Between bare skin and the hard back of a leg-worn sensor lies this cushion, which must keep every hard edge off the skin even when squeezed to half its thickness. Its bed is leaf-shaped, about 226 × 62 mm, with a lip 0.6 mm high all round; out of the bed, also 0.6 mm high, rise a round-ended ring of 31 × 11 mm, centred 165 mm from the bed's rounder end and 24 mm from its straight edge, with its far end leaning 9° toward that edge, and, parallel to it with its centre 9.8 mm squarely across from the ring's, toward that edge, a bar of 12 × 2 mm. A charging head of 31 × 11 mm must reach the ring. Sweat soaks it daily, it is replaced whenever the sensor is opened, and first fitting alone takes 2,000 a year.

Squeezed to half, the pad must still stand above 0.6 mm, so anything up to 1.2 mm thick fails. I take 2 mm, which leaves 0.4 mm.

A flat, soft piece that is thrown away at each opening should be cheap: adhesive-backed foam, cut on a steel-rule die. The foam is closed-cell, since an open-cell one would drink up the sweat and hold it against the skin. The outline keeps 0.25 mm from the lip all round.

The port's opening is 31.4 × 11.4 mm, 0.2 mm a side round ring and charging head. The die wants slots and webs of at least 3 mm, so the 2 mm bar gets a slot 3.05 mm wide. I shift that slot 0.45 mm away from the port, which leaves a 3 mm web between the two openings.

The part in build123d (millimetres):

```python
"""Pad.

The origin lies 112 mm from the bed's rounder end and 27.6 mm from its straight edge; x points to that edge, y away from the rounder end.
z = 0 is the skin's side, and the adhesive is on the other, at z = 2.
"""

import math
from build123d import *

DRAFT = 2
RIM = [(30.5, 50), (30.4, 20), (30.3, -10), (30.1, -35), (28.7, -55), (24.6, -70), (16, -83), (3, -97.4),
       (-11, -110.8), (-21, -114.9), (-30, -111.8), (-35.8, -104), (-37.1, -94), (-33.5, -83.5), (-28.2, -72.5), (-26.7, -63),
       (-28.7, -50), (-32.2, -33), (-34.8, -13), (-33, 10), (-28.2, 36), (-22.5, 58), (-17.2, 77), (-12.8, 90),
       (-6.2, 100), (5, 108.6), (15, 115.5), (21.5, 117.7), (27.3, 114.6), (30.2, 107), (30.5, 95), (30.5, 75)]
LOBE_FROM, LOBE_TO = -60, -95  # between these y the rim begins to roll inward
LOBE_ROLL, LOBE_RISE = 8.5, 21.5  # by so much over such a height
FIT = 0.2  # a side, round the port's ring and the charging head
PAD_T = 2  # squeezed to half, it still stands 0.4 proud of lip, port ring and key bar
LIP_W = 1.2
PLAY = 0.25  # a side, round the sensor's hard back (the plate) and round the pad
END_PLAY = 0.3  # and this much more at each tip, for the scatter and the unlike shrinkage of the long mouldings
RIM_W = 1.3  # thickness of the sensor's outer rim, which surrounds the plate
PLATE_IN = RIM_W + PLAY + 0.1  # the plate's edge, from the rim's outline
PORT_AT, PORT_TURN = (3.8, 52.8), -9
PORT_L, PORT_W = 28.5, 8.5  # takes a five-pin magnetic lead, 2.5 mm pitch
PORT_RING = 1.25
KEY_U = 9.8
KEY_L = 12
DIE_WEB = 3  # the least slot or web of a steel-rule die


def slope(degrees):
    return math.tan(math.radians(degrees))


def ease(share):
    share = min(max(share, 0), 1)
    return share ** 2 * (3 - 2 * share)


def spot(x, y, turn=0, z=0):
    return Location((x, y, z), (0, 0, turn))


PORT = spot(*PORT_AT, PORT_TURN)


def outline(inset, z, rise=0.0, short=0.0):
    """The rim's outline at height z, moved in by inset and by short more at each tip; at the lobe it rolls in further, for that rise above the rim."""
    line, count, spots = Edge.make_spline(RIM, periodic=True), 104, []
    tip = max(y for _, y in RIM)
    for k in range(count):
        p = line.position_at(k / count)
        roll = LOBE_ROLL * ease((p.Y - LOBE_FROM) / (LOBE_TO - LOBE_FROM)) * ease(rise / LOBE_RISE) ** 2
        inward = line.tangent_at(k / count).cross(Vector(0, 0, 1))
        spots.append(Vector(p.X, p.Y * (1 - short / tip), z) + inward * (inset + slope(DRAFT) * rise + roll))
    return Wire([Edge.make_spline(spots, periodic=True, parameters=list(range(count + 1)))])


def pad_plan():
    with BuildSketch() as plan:
        add(Face(outline(PLATE_IN + LIP_W + PLAY, 0, short=END_PLAY)))
        with Locations(PORT):
            SlotOverall(PORT_L + 2 * (PORT_RING + FIT), PORT_W + 2 * (PORT_RING + FIT), rotation=90, mode=Mode.SUBTRACT)
            with Locations((KEY_U + 0.45, 0)):
                SlotOverall(KEY_L + 0.8, DIE_WEB + 0.05, rotation=90, mode=Mode.SUBTRACT)
    return plan.sketch


with BuildPart() as pad:
    extrude(pad_plan(), PAD_T, dir=(0, 0, 1))

result = pad.part
```
